Six rubber buttons on a robot's base release its brakes by hand. They are moulded on one strip, which also seals the panel. Something must press that strip down and leave the buttons free.

All places are from the middle of the row.
- Strip: 112 × 21 mm, 2 mm thick, in a bed 1.6 mm deep.
- Buttons: 11 mm across, 18 mm apart, their tops 5.4 mm above the milled seat. Each hangs in a thin web 15 mm across, which has to flex.
- Six M4 threads at −48, 0 and +48 mm along the row, 14.5 mm to either side. They go right through the panel, which is 8 mm thick there.
- The milled seat in the panel is 139 × 39 mm with round ends.
- Hosed down, and pressed with gloves on.
- Yearly: 1,500.

What seals here is the strip, squeezed by 0.4 mm once the plate lies on its seat. So the plate has to be flat and stiff, and 2 mm mild steel cut by laser is both. It is tumbled and painted.

Each button hole is 15 mm, the size of the web, so nothing rubs on a button or stops its web from flexing. That leaves bridges of 3 mm between the holes, which press the rubber between neighbouring buttons. The buttons still stand 3.4 mm above the plate, enough for a gloved finger.

Six 4.5 mm screw holes lie outside the strip, so no screw pierces the strip. Their threads do pass through the panel, though, and water could follow them in. So each screw goes in with threadlocker, which seals its thread. The outline, 138 × 38 mm with 18 mm corners, drops into the seat with 0.5 mm to spare all round.

Each button frees the brake of one axis, and the wrong one can let the arm drop. A bare plate wouldn't tell the six apart. So the numbers of the axes, 1 to 6 from left to right, are screen-printed in white on its black paint, with two-part ink to withstand the hose and the gloves. They are 5 mm high, with their middles 13 mm above that of the row, each above its own button's hole, the outer two 4 mm inward to clear the screw heads. The plate would also fit upside down, so the fitter must see that the numbers stand upright. The designer of the brake board behind the strip is asked to put its switches in the same order.

The part in build123d (millimetres):

```python
"""Button plate."""

from build123d import *

def grid(wide, high, about=(0, 0)):
    return [(about[0] + u * wide / 2, about[1] + v * high / 2) for u, v in ((-1, -1), (1, -1), (1, 1), (-1, 1))]


def oblong(wide, high, radius, about=(0, 0)):
    return [(*corner, radius) for corner in grid(wide, high, about)]


CLEAR = {3: 3.4, 4: 4.5, 5: 5.5, 6: 6.6, 8: 9, 10: 11, 12: 13.5}
BUTTON_PLATE = (138, 38, 18)
BUTTONS = [(18 * k - 45, 0) for k in range(6)]
BUTTON_SCREWS = [(u, v) for u in (-48, 0, 48) for v in (-14.5, 14.5)]
BUTTON_HOLE = 15
PLATE = 2
ADD = Mode.ADD
CUT = Mode.SUBTRACT


def on(side, level=0, spot=(0, 0), turn=0):
    """A place on the face that looks toward `side`, with z out of that face."""
    axis = "XYZ".index(side[1])
    origin, normal = list(spot), [0, 0, 0]
    origin.insert(axis, level)
    normal[axis] = int(side[0] + "1")
    return Plane(origin, x_dir=(0, 1, 0) if axis == 0 else (1, 0, 0), z_dir=normal).location * Rot(0, 0, turn)


def outline(corners):
    """A sketch through corners (u, v) or (u, v, radius)."""
    with BuildSketch() as sketch:
        Polygon(*[corner[:2] for corner in corners], align=None)
        for u, v, *radius in corners:
            if radius and radius[0]:
                fillet(sketch.vertices().sort_by_distance((u, v, 0))[0], radius[0])
    return sketch.face()


def disc(diameter, about=(0, 0)):
    return Face(Wire.make_circle(diameter / 2, Plane((*about, 0))))


def across(axis, level):
    return on({"X": "+X", "Y": "-Y", "Z": "+Z"}[axis], level)


def prism(sketch, axis, start, end, mode=ADD):
    return extrude(across(axis, start) * sketch, end - start, dir=[axis == name for name in "XYZ"], mode=mode)


def holes(spots, diameter, start, end, axis="Z", mode=CUT):
    extrude([across(axis, start) * disc(diameter, spot) for spot in spots], end - start, dir=[axis == name for name in "XYZ"], mode=mode)


def flat(sketch, thickness, *drillings):
    """A flat piece with holes, each set given as (spots, diameter)."""
    with BuildPart() as part:
        prism(sketch, "Z", 0, thickness)
        for spots, diameter in drillings:
            holes(spots, diameter, 0, thickness)
    return part.part


# The axis numbers, 1 to 6 from left to right, are printed on the paint of the outer face, above the holes
result = flat(outline(oblong(*BUTTON_PLATE)), PLATE, (BUTTONS, BUTTON_HOLE), (BUTTON_SCREWS, CLEAR[4]))
```
